The base of a bench robot has two openings in one side wall, through which the signal connectors pass. One panel closes both and carries the connectors. Positions are (along the wall, up from the bench), in mm.

- Openings: from −163 to −101 and from −54 to 60 along the wall, both open at the bottom and up to 42 high. Behind them lies the base plate, from the bench up to 10, with its edge 5.5 behind the wall's face.
- M3 threads in the wall at −170, −66 and 68, each at heights 16 and 38.
- Terminal block at (5, 27): its body needs a cut of 84 × 20, and its two M3 screws are 96 apart.
- Three data sockets with M10 threads at (−151, 20), (−132, 20) and (−113, 20).
- The lower edge stays at least 2 clear of the bench.
- The robot is IP30: no gap may let in a probe of 2.5.
- It takes the push of plugs by hand. Dry indoor use, in full view beside a white base.
- 60 a year.

The panel is flat and full of cut-outs, so I laser-cut it from 2 mm 5052-H32 sheet and need no bend and no tool. It runs from −176 to 74, which puts 6 mm of sheet beyond the outer screw centres, and from 2.2 to 45 in height, so it overlaps the top of the openings by 3 mm. At the bottom there is no wall to overlap, and the base plate's edge lies 5.5 mm behind the wall's face, so the slit between sheet and bench must itself keep out the 2.5 mm probe. With the edge at 3 mm the slit would be 0.5 mm too high for IP30. At 2.2 mm it is 0.3 mm lower than the probe, and the sheet still clears the bench by the 2 mm it needs. The screws' play of 0.2 mm up or down leaves the slit between 2.0 and 2.4 mm, so both hold.

Six 3.4 mm holes take the M3 screws. The middle pair stands on the wall between the two openings, so the sheet spans each opening by itself. The terminal block gets its 84 × 20 mm cut with 1 mm corners and two 3.4 mm holes 96 mm apart. The sockets get holes of 10.2 mm, 0.2 mm over their thread. The panel's corners are rounded to 2 mm.

The model, in FreeCAD:

```python
"""Signal panel."""

import FreeCAD as App
import Part
from FreeCAD import Vector

VENT_W = 2.2  # IP30: no slot lets a probe of 2.5 through
PANEL_T = 2
PANEL_Z = (VENT_W, 45)  # the slit over the bench keeps the probe out too
SIGNAL_PANEL = dict(y0=-176, y1=74, screws=((-170, 16), (-170, 38), (-66, 16), (-66, 38), (68, 16), (68, 38)))
TERMINALS, DATA_SOCKETS = (5, 27), ((-151, 20), (-132, 20), (-113, 20))
TERMINAL_CUT, TERMINAL_SCREWS = (84, 20), 96
CLEAR = {2: 2.4, 2.5: 2.9, 3: 3.4, 4: 4.5, 5: 5.5, 6: 6.6, 8: 9}


def circle(x, y, radius):
    return Part.Face(Part.Wire(Part.makeCircle(radius, Vector(x, y, 0))))


def rounded_rectangle(x, y, width, height, radius):
    """Centred on x, y."""
    dx, dy = width / 2 - radius, height / 2 - radius
    centres = ((x + dx, y + dy), (x - dx, y + dy), (x - dx, y - dy), (x + dx, y - dy))
    arcs = [
        Part.makeCircle(radius, Vector(cx, cy, 0), Vector(0, 0, 1), 90 * i, 90 * (i + 1))
        for i, (cx, cy) in enumerate(centres)
    ]
    edges = []
    for arc, following in zip(arcs, arcs[1:] + arcs[:1]):
        start = arc.valueAt(arc.LastParameter)
        end = following.valueAt(following.FirstParameter)
        edges += [arc, Part.makeLine(start, end)]
    return Part.Face(Part.Wire(edges))


def panel_sketch(panel):
    """Drawn with x along the wall and y up from the bench."""
    sketch = rounded_rectangle(
        (panel["y0"] + panel["y1"]) / 2, sum(PANEL_Z) / 2,
        panel["y1"] - panel["y0"], PANEL_Z[1] - PANEL_Z[0], 2,
    )
    cuts = [circle(x, y, CLEAR[3] / 2) for x, y in panel["screws"]]
    x, y = TERMINALS
    cuts.append(rounded_rectangle(x, y, *TERMINAL_CUT, 1))
    cuts += [circle(x + side * TERMINAL_SCREWS / 2, y, CLEAR[3] / 2) for side in (-1, 1)]
    cuts += [circle(x, y, 5.1) for x, y in DATA_SOCKETS]  # M8 connectors, whose mounting thread is M10
    return sketch.cut(cuts).Faces[0]


panel = SIGNAL_PANEL

result = panel_sketch(panel).extrude(Vector(0, 0, PANEL_T))
Part.show(result)
```
